In a robot's gripper, a steel crosshead 19 mm thick moves to and fro and swings two cranks. Between the crosshead and each crank sits this sliding piece: it turns through 84° on the crank's hardened 12 mm m6 dowel, and slides about 9 mm sideways in a slot of the crosshead, 17.1 mm wide and 28.7 mm long with 3 mm corner radii. The crank's plates leave 20.8 mm between them. Gripping at full pressure loads each piece with 8.4 kN across the slot, and forcing the jaws open with 10.2 kN. Movement is slow, with grease put in at assembly. A year's robots take 24.

The piece rubs on hardened steel inside and on the crosshead outside, slowly and under high pressure, so it is greased phosphor bronze. It wears before its neighbours and is cheap to replace, though the crank's dowel, a press fit in both plates, must be pressed out for it.

It is 17 mm across the slot, which leaves 0.1 mm of play, and 18 mm along it, which leaves 10.7 mm of travel for the 9 mm needed. The corners have the slot's 3 mm radius. The thickness is the crosshead's full 19 mm, since every millimetre carries load: the flat of each sliding face is 12 × 19 mm, so 10.2 kN gives 45 MPa, and the bore sees the same.

The bore is 12.05 mm, because an m6 dowel is up to 0.018 mm over 12. It leaves 2.5 mm of bronze towards the sliding faces.

Two dozen small blocks a year are milled from bar.

The part in FreeCAD (millimetres):

```python
"""Die block."""

import FreeCAD as App
import Part
from FreeCAD import Vector

DOWEL_RUN = 12.05  # the jaw bush's bore
CROSSHEAD, DIE_BLOCK, DIE_R = (86, 34, 19), (18, 17), 3

# it turns on a crank's dowel and slides in the crosshead, greased
width, depth = DIE_BLOCK
height = CROSSHEAD[2]
die = Part.makeBox(width, depth, height, Vector(-width / 2, -depth / 2, 0))
corners = [e for e in die.Edges if e.BoundBox.ZLength > height / 2]
die = die.makeFillet(DIE_R, corners)
die = die.cut(Part.makeCylinder(DOWEL_RUN / 2, height + 2, Vector(0, 0, -1)))

result = die
Part.show(result)
```
